The power electronics of a battery vehicle are to be assembled on the bench and dropped into the tail as one unit. Design what carries them. Datum: its centre, x across, y to the rear, mm.

- It lies on a steel shelf, flat from y = -110 to 102, and is held by M4 threads at (±172, -20) and (±172, 86).
- Castor nuts stand on the shelf from x = ±182 outward. Two screw tips stand 1 proud at (±56, 88).
- Gear, all with M4 screws that reach 5 deep:
  - three motor drivers at x = 14, 70, 126, y = 20, screws ±68 in y;
  - contactors at (-118, -20) and (-48, -20), ±29 in y;
  - fuses at (-56, 67) and (-120, 35), ±38 in x, and (-140, 66), ±30 in x;
  - busbars at (-72, -78) and (74, -78), ±64 in x;
  - resistor at (-45, 35), ±20 in x.
- The drivers lose their heat through their feet.
- 200 a year.

Heat and threads settle this part. A flat aluminium plate spreads what the three drivers give off over its whole area and passes it into the steel shelf below, so it lies flat on the shelf with no feet.

At 6 mm it is thick enough for M4 threads cut straight into it. The gear's screws reach 5 mm deep and never touch the shelf, so all 22 can be tightened on the bench with no nuts beneath.

The plate is 360 x 196 mm. The width stops 2 mm short of the castor nuts on each side, and the depth leaves room for the shelf's bend. Two 7 mm holes clear the screw tips, which would otherwise hold the plate off the shelf and spoil the heat path. Four plain holes take the screws into the shelf.

It is laser cut, then tapped in a jig. There is nothing to bend.

The part in OpenSCAD (millimetres):

```openscad
// Power tray. Spreads the drivers' heat into the shelf

$fn = 96;

TAPE_HANGER_SCREWS = [[-56, -578], [56, -578]];
TRAY_Y = 490;
TRAY = [360, 196];
TRAY_T = 6;
TRAY_R = 8;
TRAY_SCREWS = [for (x = [-172, 172], y = [470, 576]) [x, y]];
DRIVERS = [for (x = [14, 70, 126]) [x, 510]];
DRIVER_SCREW_Y = 68;
CONTACTORS = [[-118, 470], [-48, 470]];  // two for the drives
CONTACTOR_SCREW_Y = 29;
PRECHARGE_AT = [-45, 525];
PRECHARGE_SCREW_X = 20;
FUSES = [  // middle, half pitch of the screws
    [[-56, 557], 38],   // Main fuse
    [[-120, 525], 38],  // Charge fuse
    [[-140, 556], 30],  // Control fuse
];
BUSBARS = [
    [-72, 412],  // Fuse block
    [74, 412],   // Minus busbar
];
BUSBAR_SCREW_X = 64;
CLEAR_4 = 4.5;
SIDES = [1, -1];
eps = 0.01;

DRIVER_SCREWS = [for (p = DRIVERS, s = SIDES) p + [0, s * DRIVER_SCREW_Y]];
CONTACTOR_SCREWS = [for (p = CONTACTORS, s = SIDES) p + [0, s * CONTACTOR_SCREW_Y]];
FUSE_SCREWS = [for (f = FUSES, s = SIDES) f[0] + [s * f[1], 0]];
BUSBAR_SCREWS = [for (p = BUSBARS, s = SIDES) p + [s * BUSBAR_SCREW_X, 0]];
PRECHARGE_SCREWS = [for (s = SIDES) PRECHARGE_AT + [s * PRECHARGE_SCREW_X, 0]];
TRAY_GEAR_SCREWS = concat(DRIVER_SCREWS, CONTACTOR_SCREWS, FUSE_SCREWS, BUSBAR_SCREWS, PRECHARGE_SCREWS);

function shifted(spots, at) = [for (p = spots) p + at];

// Plain holes through the tray.
module bore(spots, d) {
    for (p = spots)
        translate([p[0], p[1], -eps])
            cylinder(d = d, h = TRAY_T + 2 * eps);
}

difference() {
    linear_extrude(TRAY_T)
        offset(r = TRAY_R)
            square(TRAY - 2 * [TRAY_R, TRAY_R], center = true);
    bore(shifted(TRAY_SCREWS, [0, -TRAY_Y]), CLEAR_4);
    bore(shifted(TRAY_GEAR_SCREWS, [0, -TRAY_Y]), 4);
    bore(shifted(-TAPE_HANGER_SCREWS, [0, -TRAY_Y]), 7);
}
```
